A battery toy has three AA cells side by side in a plastic bay. This contact ends the row: one copy meets a plus pole, the other carries a soldered coil spring for a minus end.

Datum: the cell's axis at the bay's end wall.
- The bay's floor is 7.15 mm below the axis; side walls leave 14.6 mm of width.
- Two ribs, 1 to 2.25 mm from the end wall, leave 8.6 mm open between them and reach 5.9 mm above the axis.
- The end wall has two windows, 2.4 mm wide at the top, centred 4.9 mm either side of the axis, from the floor up to 2 mm above the axis.
- A slot of 3.2 x 1 mm passes the 1.6 mm floor.
- The shortest plus pole is 1 mm high.
- The spring is 5.1 mm outside, of 0.5 mm wire.
- 0.45 A; about 5 N from the cell.
- A stranded lead, 0.9 mm over its jacket, is soldered on behind the floor.
- 400,000 a year. It is pushed in by hand and must stay.

The contact must conduct, spring a little and take solder, so it is brass strip, 0.4 mm thick, stamped and nickel-plated.

The plate, 14.3 x 12.4 mm, drops into the 1 mm slot behind the ribs. A plus pole only 1 mm high can't reach a flat plate there, so a pip rises 1.2 mm. Its top lies about 0.65 mm behind the ribs' face, within that pole's reach. The pip's 4 mm foot also centres the spring, whose bore is 4.1 mm, so one shape serves both ends.

Two tongues, 2 x 8 mm, are lanced out of the back and bent 8 degrees toward the wall. They flatten on the way in, then spring into the windows and catch under their upper edges. Their length keeps the bend gentle.

A 2.6 mm wide tail passes the floor and stands 3.4 mm out behind it. Its 1.2 mm hole takes the stripped lead.

The part in build123d (millimetres):

```python
"""Terminal."""

from build123d import *

BAY_FLOOR = 12.9
CELL_D = 14.3
CELL_PITCH = 15.8
CELL_DEPTH = BAY_FLOOR + CELL_D / 2
CONTACT_T, CONTACT_H, PIP_D, PIP_H = 0.4, 12.4, 1.6, 1.2
CONTACT_W, CONTACT_R, TAIL, TAIL_HOLE = 14.3, 0.8, (2.6, 5), 1.2  # solder tail
BARB, BARB_X, BARB_RISE = (2, 8), 4.9, 8  # lanced out of the contact's back, one on each side of the pip, and long enough to spring back
BARB_CATCH, BARB_PLAY = 2, 0.1  # its window ends so far past the cells' axis


def barbs(cells):
    return [(side * (BARB_X + (cells - 1) * CELL_PITCH / 2), BARB_CATCH - BARB_PLAY - BARB[1] / 2) for side in (-1, 1)]


cells = 1
tail = True

wide, low = CONTACT_W + (cells - 1) * CELL_PITCH, BAY_FLOOR - CELL_DEPTH
with BuildPart() as plate:
    with BuildSketch():
        with Locations((0, low + CONTACT_H / 2)):
            RectangleRounded(wide, CONTACT_H, CONTACT_R)
        if tail:
            with Locations((0, low - TAIL[1] / 2)):
                Rectangle(*TAIL)
            with Locations((0, low - TAIL[1] + TAIL[0] / 2)):
                Circle(TAIL_HOLE / 2, mode=Mode.SUBTRACT)
        with Locations(barbs(cells)):
            Rectangle(*BARB, mode=Mode.SUBTRACT)
    extrude(amount=CONTACT_T)
    with Locations([Pos(x, y - BARB[1] / 2, CONTACT_T / 2) * Rot(-BARB_RISE, 0, 0) * Pos(0, -0.1) for x, y in barbs(cells)]):
        Box(BARB[0], BARB[1] + 0.1, CONTACT_T, align=(Align.CENTER, Align.MIN, Align.CENTER))
    for z, mode in ((CONTACT_T, Mode.ADD), (0, Mode.SUBTRACT)):
        with Locations((0, 0, z)), GridLocations(CELL_PITCH, 1, cells, 1):
            Cone(PIP_D / 2 + PIP_H, PIP_D / 2, PIP_H, align=(Align.CENTER, Align.CENTER, Align.MIN), mode=mode)

result = plate.part
```
